A belt grinder's contact wheel needs a smooth, springy tread between its aluminium rim and the abrasive belt. All positions are from the wheel's axis and mid-plane.

- The rim is a cylinder 161 mm across and 50.8 mm wide. It may be grooved up to 2 mm deep, within 20 mm of the mid-plane, and it stands 170 °C for an hour.
- The belt is 50.8 mm wide and runs at a diameter of 203.2 mm, within 0.5 mm at rest.
- The belt presses with 300 N over half the tread, the user with 200 N at one spot, and tracking adds 100 N sideways.
- Top speed is 3,600 rpm.
- Oil and grinding dust reach it, at up to 60 °C.
- The tread must allow 3 mm of dressing on the radius.
- Run-out is 0.1 mm at most.
- Yearly need: 3,000.

Speed settles how the tyre is held. A loose ring would carry about 1.5 MPa of hoop stress at 3,600 rpm and stretch by about a quarter, so it would leave the rim. The rubber is therefore moulded and vulcanised directly onto the primed rim, where it pulls on the bond with about 0.4 MPa.

Four ribs, 4 mm wide and 1.5 mm deep at 10 mm pitch, fill grooves in the rim. They stop the tyre from sliding sideways if the bond lifts in places.

Nitrile is chosen because oil attacks natural rubber. A hardness of 70 Shore A keeps the grinding radius and still damps chatter. The wall is 21.1 mm thick, which leaves 18 mm after dressing.

The tread is plain and as wide as the belt, with 0.8 mm radii at its edges. Moulding alone will not hold 0.1 mm of run-out, so the tread is trued after curing.

The part in FreeCAD (millimetres):

```python
"""Tyre."""

import FreeCAD as App
import Part
from FreeCAD import Vector

WHEEL_D, WHEEL_W, TYRE_EDGE_R = 203.2, 50.8, 0.8
RIM_D = 161
KEYS, KEY_PITCH, KEY_W, KEY_DEPTH = 4, 10, 4, 1.5  # grooves in the rim, which the rubber fills


def circle_at(part, r, z):
    """The round edges of radius r that lie z to either side of the middle."""
    return [e for e in part.Edges if isinstance(e.Curve, Part.Circle)
            and abs(e.Curve.Radius - r) + abs(abs(e.Curve.Center.z) - z) < 0.001]


def ring(r_in, r_out, width, z):
    """A ring about the axis, with its middle at z."""
    base = Vector(0, 0, z - width / 2)
    return Part.makeCylinder(r_out, width, base).cut(Part.makeCylinder(r_in, width, base))


tyre = ring(RIM_D / 2, WHEEL_D / 2, WHEEL_W, 0)  # vulcanised to the rim and into its grooves
keys = [ring(RIM_D / 2 - KEY_DEPTH, RIM_D / 2 + KEY_DEPTH, KEY_W, (i - (KEYS - 1) / 2) * KEY_PITCH)
        for i in range(KEYS)]
tyre = tyre.multiFuse(keys).removeSplitter()
tyre = tyre.makeFillet(TYRE_EDGE_R, circle_at(tyre, WHEEL_D / 2, WHEEL_W / 2))

result = tyre
Part.show(result)
```
